- Keeps a drawer running straight in a hall table, on the side next to the apron.
- Datum: the apron's inner face.
- It stands on a flat runner that reaches from 1 to 61 mm from the datum, and is fixed to it.
- The front and rear legs are 228 mm apart and stand out 20 mm from the datum. The drawer must pass legs and guide without meeting a step.
- The drawer side slides past at 21 mm. The opening is 98 mm high.
- Side load: up to 50 N, when someone pulls hard on one end of the handle.
- Never seen; 48 needed a year.

A plain maple strip does this job: 20 x 20 mm, 226 mm long, planed and crosscut. The 20 mm width brings its face flush with the legs, so the drawer side meets one continuous wall with 1 mm of play.

It runs almost the whole way between the legs and stops 1 mm short of each. It therefore drops in without trimming, and leaves no gap in which a drawer corner could catch.

The height is free within the 98 mm opening. Taking 20 mm makes the section square, so the strip can't be glued in on the wrong side. Glue on the runner is enough: the contact is 226 x 19 mm, and 50 N over it is about 0.01 MPa. The sliding face stays bare for wax.

CAD program (CadQuery, mm):

```python
"""Side guide, centred on the origin: the apron's inner face, the datum, is at y = 10."""

import cadquery as cq

SPAN_X, SPAN_Y = 780, 228  # between the legs
LEG = 45
BOARD = 20  # thickness of aprons, rails, stretchers and drawer fronts
APRON_SET = 5
SLACK = 1  # hidden ends and edges stand this much clear, so that they can't hold the frame's shoulders open
GUIDE_H = 20
LEG_X = (SPAN_X + LEG) / 2
APRON_OFF = (LEG - BOARD) / 2 - APRON_SET
INNER_X = LEG_X + APRON_OFF - BOARD / 2
RUNNER_L = SPAN_Y - 2 * SLACK
SIDE_GUIDE_W = INNER_X - SPAN_X / 2
length = RUNNER_L
width = SIDE_GUIDE_W
thick = GUIDE_H

result = cq.Workplane("XY").box(length, width, thick)
```
